The shoulder end of a robot's lower arm has a 160 mm opening, through which the joint's screws are tightened, and it needs a cover that also lets the cable harness in. The opening lies in a flat round seat 207 mm across, with four M4 threads, 7 mm deep, on a 190 mm circle at 45° to the arm. The harness is 26 mm thick and arrives along the joint's axis. It turns up the arm on an 80 mm radius that begins 57 mm outside the seat and heads 120° from forward, and it twists as the joint moves. Its largest plug, 22 x 32 mm, has to pass the cover before a slit grommet closes the hole; that grommet suits a 40 mm hole. Expect splashes and knocks. The yearly need is 1,500.

I make it a shallow dome in ABS, 2.5 to 3 mm thick, moulded and gated at its flange. The 204 mm flange lies inside the 207 mm seat. Its four 6.5 mm holes take steel sleeves, so that the screws clamp on metal and the plastic doesn't creep. The screws stand 134 mm apart, too far for a bare flange to keep splashes out, so it is laid on a bead of liquid sealant.

The dome rises 32 mm. At that height the harness is 25 mm into its bend and has moved 80 − √(80² − 25²) = 4 mm off the axis. The 40 mm hole is therefore set 4 mm off centre toward 120°, and the harness runs through its middle. The plug's diagonal is under 39 mm, so it passes.

The crown is flat well beyond the hole, which gives the grommet an even 3 mm wall. The sides slope by about 15° and leave the mould easily, and the edges of the crown are rounded to 11 mm against knocks.

The model, in build123d:

```python
"""J2 hub cap."""

import math
from typing import NamedTuple
from build123d import *

COVER_WALL = 3
EAR_T = 5
SLEEVES = {4: (6, 9), 5: (7, 11), 6: (8, 13)}
SLEEVE_PLAY = 0.5


def polar(radius, angle):
    return radius * math.cos(math.radians(angle)), radius * math.sin(math.radians(angle))


def circle(diameter, count, first=0):
    """Points of a bolt circle."""
    return tuple(polar(diameter / 2, first + 360 * k / count) for k in range(count))


def spun(profile, plane=Plane.XY, mode=Mode.ADD, radius=0):
    """Revolves (radius, height) points about the plane's normal. radius rounds the corners, but for those at the two ends."""
    with BuildSketch(Plane(plane.origin, plane.x_dir, -plane.y_dir)) as half:
        Polygon(*profile, align=None)
        if radius:
            fillet([v for level in half.vertices().group_by(Axis.Y)[1:-1] for v in level], radius)
    revolve(half.sketch, Axis(plane.origin, plane.z_dir), mode=mode)


class Reducer(NamedTuple):
    name: str
    od: float
    flange: float
    spigot: float
    back: float  # spigot's length
    deep: float  # how far the cycloid stage reaches into the spigot
    out: float  # to the output face
    output: float  # output's pilot
    case_holes: tuple
    case_screw: int
    out_holes: tuple
    out_screw: int
    bore: float
    cranks: float  # circle of the three crankshafts
    pins: int
    ratio: float
    rated: int  # N m
    grams: tuple  # case, carrier, crankshaft, disc, main bearing

    @property
    def sun(self):  # pitch diameter, by ratio = 1 + pins x planet / sun
        return round(self.cranks / (1 + (self.ratio - 1) / self.pins), 1)

    @property
    def plate(self):  # from where to where the carrier's back plate reaches; the hollow one holds the centre gear's lower bearing
        return self.deep - 2, self.deep - 2 + MAIN_BEARING + 4 * (self is J1_REDUCER)

    @property
    def planets(self):
        return self.plate[1] + 2, self.plate[1] + 2 + PLANET_WIDTH

    @property
    def case_pin(self):  # a diamond pin between two screws clocks the case, and another the output
        return (tuple(Vector(self.case_holes[0]).rotate(Axis.Z, -180 / len(self.case_holes)))[:2],)

    @property
    def out_pin(self):
        return ((math.hypot(*self.out_holes[0]), 0),)


J1_MOTOR_ANGLE = 133  # from straight ahead
J1_REDUCER = Reducer("J1 reducer", 250, 28, 200, 22, 0, 50, 170, circle(226, 10, J1_MOTOR_ANGLE + 18), 10, circle(135, 9, 20), 12, 66, 114, 60, 36.5, 1176, (7000, 6500, 130, 950, 270))  # hollow
J2_REDUCER = Reducer("J2 reducer", 240, 28, 190, 33, 26, 48, 160, circle(215, 12, 15), 10, circle(120, 9, 20), 12, 38, 88, 40, 145, 1600, (6500, 5300, 220, 2600, 250))
MAIN_BEARING = 8
PLANET_WIDTH = 7
HARNESS_HOLE = 40
WALL_OUT = -76


class Hub(NamedTuple):
    """An end of the lower arm: a boss for the reducer's output on the inside, a capped opening for its screws on the outside."""
    z: float
    reducer: Reducer
    seat: float  # y of the reducer's case
    face: float  # y of the boss
    boss: float
    floor: float  # y under the screws' heads
    opening: float
    rim: float  # y of the cap's seat
    cap: float  # its diameter
    crown: float  # its height


J2_HUB = Hub(0, J2_REDUCER, WALL_OUT, -108, 232, -142, 160, -178, 204, 32)
HUB_WAY = 120  # the direction in which the harness leaves the J2 hub, from forward
HUB_PORT = polar(4, HUB_WAY)  # where its bend passes the cap


class Shell(NamedTuple):
    """A moulding: its outer form, the room inside, and what is left open through its wall."""
    outer: Part
    room: Part
    openings: tuple = ()


def pins(diameter, at, low=-1, high=EAR_T + 1):
    return tuple(Pos(x, y, low) * Solid.make_cylinder(diameter / 2, high - low) for x, y in at)


def sleeve_holes(screw, at):
    return pins(SLEEVES[screw][0] + SLEEVE_PLAY, at)


def hub_screws(hub):
    return circle(hub.cap - 14, 4, 45)


def hub_shell(hub):
    """A shallow dome with a screw flange; at J2 the harness comes in through it along the joint's axis"""
    r, h, w = hub.opening / 2 + 6, hub.crown, COVER_WALL
    with BuildPart() as outer:
        spun([(0, 0), (hub.cap / 2, 0), (hub.cap / 2 - 0.1, w), (r, w), (r - 6, h - 6), (r - 30, h), (0, h)])
        fillet([e for e in outer.edges().filter_by(GeomType.CIRCLE) if e.center().Z > h - 7], 11)
    with BuildPart() as room:
        spun([(0, -1), (r - 1.5, -1), (r - 8.4, h - 8.5), (r - 30.4, h - w), (0, h - w)])
        fillet([e for e in room.edges().filter_by(GeomType.CIRCLE) if e.center().Z > h - 10], 11 - w)
    return Shell(outer.part, room.part, sleeve_holes(4, hub_screws(hub)) + pins(HARNESS_HOLE, [HUB_PORT] * (hub is J2_HUB), h - 6, h + 1))


shell = hub_shell(J2_HUB)

with BuildPart() as cover:
    add(shell.outer)
    add(shell.room, mode=Mode.SUBTRACT)
    add(list(shell.openings), mode=Mode.SUBTRACT)

result = cover.part
```
